- Rear cover of the neck that carries a robot's screen. It comes off to reach the screen's pivot and leads.
- Datum: tray top for heights, robot axis for x (forward).
- It meets the front shell along a bowed seam: x = -134 at the tray, -166 at 198 mm and -178 at 370 mm height. The shell is 184 mm wide, with 55 mm corners at the top.
- The shell has four pilot holes for 3.5 mm tapping screws, at y = ±58 and heights of 125 and 304 mm. Each lies in the end of a free-standing 10 mm post, which stops 1.5 mm forward of the seam.
- Below, foam squeezed to 1 mm lies on the collar behind the tray. The collar's top is level with the tray's, and its rear edge is an arc of 168 mm radius about the robot's axis.
- Inside, screw heads on the steel spine reach back to x = -182, from 170 to 334 mm height.
- Someone may push here with 75 N. Wiped with disinfectant.
- 100 a year, in the same white as the front shell.

The cover has to bow with the seam, clear the spine and look smooth, so I give it a half-elliptical section, 34 mm deep at the foot and 27 at the shoulders. At the lowest screw head about 8 mm remain inside.

At the foot the cover reaches up to 4.4 mm past the collar's edge. From 50 to 81 mm either side of the middle a plain 3 mm rim would miss the collar by up to 1.1 mm, and the foam there would hang free. So a lip runs along the inside of the wall, 6 mm wide and 3 mm high, and presses the foam onto the collar. At the worst spot about 5 mm of its width still lie over the collar.

Such a shape, 369 mm high, suits printing in ABS with sanding and paint; at this number a mould isn't worth its price. The wall is 3 mm.

Four 10 mm bosses reach 1.45 mm past the seam and butt on the shell's posts. They set how far forward the cover sits, but don't locate it sideways. The screws do that, with 0.25 mm of play all round in their 4 mm holes, and they carry a sideways push too: 75 N over four is 19 N each, which is little for a 3.5 mm steel screw. A 0.6 mm gap stays along the seam, so the bosses meet first and not the long edges.

The screws go in from behind through 8 mm wells with 3 mm walls, and seat 5 mm behind the seam. A 16 mm screw then has about 9 mm of grip in the shell.

The model, in build123d:

```python
"""Neck cover. Here z is the height over the floor, with the tray top at 842; x is forward from the robot's axis."""

import math
from build123d import *

ADD = Mode.ADD
CUT = Mode.SUBTRACT


def sin(a):
    return math.sin(math.radians(a))


def cos(a):
    return math.cos(math.radians(a))


WALL = 3
SEAL_GAP = 1
TRAY_TOP = 842
NECK_W, NECK_TOP, NECK_CORNER = 184, 1212, 55
NECK_Z = TRAY_TOP + SEAL_GAP
NECK_SEAM = [(-134, TRAY_TOP), (-166, 1040), (-178, NECK_TOP)]
NECK_CROWN = (34, 27)  # depth of the rear cover at its foot and at its shoulders
LIP_W, LIP_H = 6, 3  # inside the foot, to press the foam onto the collar
NECK_SCREWS = [(y, z) for z in (967, 1146) for y in (-58, 58)]


def rod(d, a, b, at=((0, 0),), on=Plane.XY, mode=ADD):
    """Round bosses or holes from a to b along the plane's normal."""
    with BuildSketch(on.offset(a)) as s:
        with Locations(*at):
            Circle(d / 2)
    extrude(s.sketch, b - a, dir=on.z_dir, mode=mode)


def seam_x(z):
    """The bowed seam between the neck's shells."""
    return sum(x * math.prod((z - b) / (a - b) for _, b in NECK_SEAM if b != a) for x, a in NECK_SEAM)


def neck_crown(off):
    """The rear cover's body: half ellipses at even steps along its outline."""
    straight, r = NECK_TOP - NECK_CORNER - TRAY_TOP + 10, NECK_CORNER + off
    run, sections = straight + NECK_CORNER * math.radians(86), []
    for k in range(33):
        s = run * k / 32
        a = math.degrees(max(s - straight, 0) / NECK_CORNER)
        z = TRAY_TOP - 10 + min(s, straight) + r * sin(a)
        half = NECK_W / 2 - NECK_CORNER + r * cos(a)
        deep = (NECK_CROWN[0] + (NECK_CROWN[1] - NECK_CROWN[0]) * min(s / straight, 1) + off) * cos(a)
        x = seam_x(z) - 0.6 - off / 3
        with BuildSketch(Plane.XY.offset(z)) as section:
            with BuildLine():
                arc = Spline([(x - (deep - off / 3) * sin(t), half * cos(t)) for t in range(0, 181, 15)])
                Line(arc @ 1, arc @ 0)
            make_face()
        sections.append(section.sketch.face())
    with BuildPart() as p:
        loft(sections)
    return p.part


with BuildPart() as lip:
    rod(2 * NECK_W, NECK_Z - 1, NECK_Z + LIP_H)
    add(neck_crown(-WALL - LIP_W), mode=CUT)
with BuildPart() as room:
    add(neck_crown(-WALL))
    add(lip.part, mode=CUT)  # what the room leaves here stays on the cover as its lip
    rod(14, -230, -100, NECK_SCREWS, Plane.YZ, CUT)
with BuildPart() as p:
    add(neck_crown(0))
    split(bisect_by=Plane.XY.offset(NECK_Z))
    add(room.part, mode=CUT)
    for y, z in NECK_SCREWS:
        rod(10, seam_x(z) - 3, seam_x(z) + 1.45, [(y, z)], Plane.YZ)
        rod(8, -230, seam_x(z) - 5, [(y, z)], Plane.YZ, CUT)
    rod(4, -230, -100, NECK_SCREWS, Plane.YZ, CUT)

result = p.part
```
